When a delivery robot's battery is flat, its braked drive wheels must be raised so that it can be rolled away. A technician turns a long M8 screw beside each wheel; its tip pushes the wheel's arm up. This part holds the screw and takes its thrust.

From the outer face of the chassis wall and the screw's axis:
- The axis runs fore and aft, 15 mm out from the wall.
- The wall is 3 mm steel, with two 5.5 mm holes 11 mm above and below the axis, reached from its inner side.
- Thrust along the screw: 230 N, pushing the part backwards.
- The screw turns 11 times each way, a few times in the robot's life.
- Free room: 60 mm out from the wall, 29 mm above the axis, and 19 mm ahead of the holes.

Dry, indoors. Two a robot, 6,000 a year.

This is a nut with a flat back. A piece of 6061 flat bar, sawn to 36 mm and then drilled and tapped, does the job without any milling.

The M8 thread runs through the full 20 mm, two and a half diameters, which is ample in aluminium for 230 N. It lies 15 mm from the wall face, so the block is 25 mm deep there and keeps 6 mm of metal outside the thread.

The thrust tries to turn the block off the wall: 230 N × 15 mm, held over the 10 mm from the screws to the block's edge. That puts about 170 N on each of the two M5 screws, which is little for them.

Their threads lie 11 mm above and below the axis, and 4.5 mm of metal remains between them and the M8. They are tapped right through. The block is symmetrical, so it fits either wall.

The part in build123d (millimetres):

```python
"""Lift block. The lift screw's nut, with x = 0 on the chassis wall. With both screws driven in, the braked wheels hang free and a dead robot rolls on its castors."""

import math
from build123d import *

X, Y, Z = Vector(1, 0, 0), Vector(0, 1, 0), Vector(0, 0, 1)
LEFT, RIGHT = SIDES = (1, -1)  # the robot's own sides, as signs of x
FRONT, REAR = ENDS = (-1, 1)  # signs of y
ON_BASE = (Align.CENTER, Align.CENTER, Align.MIN)
PITCH = {3: 0.5, 4: 0.7, 5: 0.8, 6: 1, 8: 1.25}  # ISO metric coarse
WIDTH = 420
WALL = 3
DRAFT = 0.6
SLOPE = math.tan(math.radians(DRAFT))
SILL_Z = 222
SKIRT_WIDEST = 60
SKIRT_SCREW_Y = (35, 110)
SKIRT_SCREW_Z = 50
SKIN_Z = (242, 903)
FRAME_Y = -221
COLLAR = 12
BAYS = {"lower": (253, 235), "upper": (596, 315)}  # floor, height
SPILL_LIP = 5
MOUTH_Y = FRAME_Y + COLLAR
SLAB = 10
THICK = 3
THIN = 2
CASTOR_X = 135
CASTOR_H = 100
CASTOR_HOLES = 48
BEAM_Z = CASTOR_H + THICK
BEAM_TOP = BEAM_Z + SLAB
WALL_X = 82
DECK_Z = 150
DECK_TOP = DECK_Z + THIN
ARM_X = 109
ARM_W = 42
BUMP_Y = -45
BUMP_Z = 60
CLAMP_H = 21
CLAMP_BOLTS = (20, 44)
LIFT_X = 100
LIFT_BLOCK = (25, 20, 36)
LIFT_BOLTS = 22
STUD_L = 16
TOWER_Z = SILL_Z + WALL
TOP_Z = 918
TOWER_TOP = TOWER_Z + THIN
PLATE_X, POST, POST_Y = 175, 20, (-15, 165)
SHELF_TAB_Y = -160
SKIN_SCREW_Z = [sum(SKIN_Z) / 2 + k * 270 for k in (-1, 0, 1)]
NUT_BAR, NUT_BAR_PITCH = (35, 12, 5), 20


def grid(xs, ys, zs):
    return [Vector(x, y, z) for x in xs for y in ys for z in zs]


def both(*values):
    return [side * v for side in SIDES for v in values]


def facing(point, out, x_dir=None):
    """A place at the point, with its z along out."""
    return Location(Plane(origin=point, x_dir=x_dir or (Y if abs(Vector(out).X) > 0.9 else X), z_dir=out))


def shelf_place(bay):
    """A shelf follows the draft of its liner's floor, so that spills run to the front lip, where they are wiped up."""
    return Location((0, 0, BAYS[bay][0] - SPILL_LIP - WALL - MOUTH_Y * SLOPE), (DRAFT, 0, 0))


def skirt_screw(side, end, y, deep):
    """A place on the drafted flank of a skirt, z outward, so deep below its outer face."""
    return facing((side * (WIDTH / 2 - (y + SKIRT_WIDEST) * SLOPE), end * y, SKIRT_SCREW_Z), (side, end * SLOPE, 0), Z) * Pos(0, 0, -deep)


BEAM_HOLES = grid(both(69), both(17), [BEAM_TOP])  # from the middle of a castor beam
CASTOR_BOLTS = grid(both(CASTOR_HOLES / 2), both(CASTOR_HOLES / 2), [0])
JACK_HOLES = grid(both(ARM_X), [0], [DECK_Z])
SHELF_SIDE_HOLES = grid(both(PLATE_X), (SHELF_TAB_Y, *POST_Y), [11])
POST_HOLE_Z = (430, 760, 895)


def drill(d, points, way, deep=8, back=None):
    """Holes from each point along the way; without a depth given they go through a plate on either side of it."""
    back = (8 if deep == 8 else 0) if back is None else back
    with Locations(*[facing(Vector(p) - way * back, way) for p in points]):
        Cylinder(d / 2, deep + back, align=ON_BASE, mode=Mode.SUBTRACT)


def taps(d, points, way, deep):
    return [{"male": False, "d": d, "pitch": PITCH[d], "from": list(Vector(p)), "to": list(Vector(p) + way * deep)} for p in points]


def tap(threads):
    for thread in threads:
        way = Vector(thread["to"]) - Vector(thread["from"])
        drill(thread["d"], [thread["from"]], way.normalized(), way.length, 0)


def post_heights(y):
    """The heights of the screws through a side plate at y: first those of the shelves."""
    return [round((shelf_place(bay) * Pos(0, y, SHELF_SIDE_HOLES[0].Z)).position.Z, 1) for bay in BAYS] + list(POST_HOLE_Z)


SKIRT_SEATS = [Plane(skirt_screw(LEFT, end, y, WALL)) for end in ENDS for y in SKIRT_SCREW_Y]
CLAMP_HOLES = grid(both(CLAMP_BOLTS[0] / 2), both(CLAMP_BOLTS[1] / 2), [0])
SUPPORT_L, POST_L, TRIM_L = TOWER_Z - DECK_TOP, TOP_Z - TOWER_TOP, SKIN_Z[1] - SKIN_Z[0]
TAPS = {
    "Castor beam": taps(6, [p + Vector(x, 0, BEAM_TOP) for x in both(CASTOR_X) for p in CASTOR_BOLTS], -Z, SLAB) + taps(5, BEAM_HOLES, -Z, SLAB),
    "Skirt rail": [t for seat in SKIRT_SEATS for t in taps(4, [seat.origin], -seat.z_dir, 13)],  # tapped right through
    "Swing arm": [t for side in SIDES for t in taps(6, [(side * ARM_W / 2, BUMP_Y, BUMP_Z)], X * -side, THICK)],  # a lock nut behind it adds 5 of thread
    "Axle clamp": taps(5, CLAMP_HOLES, Z, CLAMP_H),
    "Chassis wall": taps(6, JACK_HOLES[:1], -Z, THICK),
    "Lift block": taps(8, [(LIFT_X - WALL_X - THICK, LIFT_BLOCK[1] / 2, 0)], -Y, LIFT_BLOCK[1]) + taps(5, grid([0], [0], both(LIFT_BOLTS / 2)), X, LIFT_BLOCK[0]),
    "Tower support": taps(6, [(0, 0, SUPPORT_L)], -Z, 14) + [{"male": True, "d": 8, "pitch": PITCH[8], "from": [0, 0, -3], "to": [0, 0, -STUD_L]}],
    "Edge trim": taps(3, [(0, 0, 0)], Z, 10) + taps(3, [(0, 0, TRIM_L)], -Z, 10),
    "Idler nut bar": taps(5, grid(both(NUT_BAR_PITCH / 2), [0], [0]), Z, NUT_BAR[2]),
}
for name, y in zip(("Front post", "Rear post"), POST_Y):
    TAPS[name] = taps(6, [(0, 0, 0)], Z, 18) + taps(6, [(0, 0, POST_L)], -Z, 18) + taps(5, grid([-POST / 2], [0], [z - TOWER_TOP for z in post_heights(y)]), X, POST)
TAPS["Rear post"] += taps(4, grid([POST / 2], [0], [z - TOWER_TOP for z in SKIN_SCREW_Z]), -X, POST)

with BuildPart() as nut:
    Box(*LIFT_BLOCK, align=(Align.MIN, Align.CENTER, Align.CENTER))
    tap(TAPS["Lift block"])

result = nut.part
```
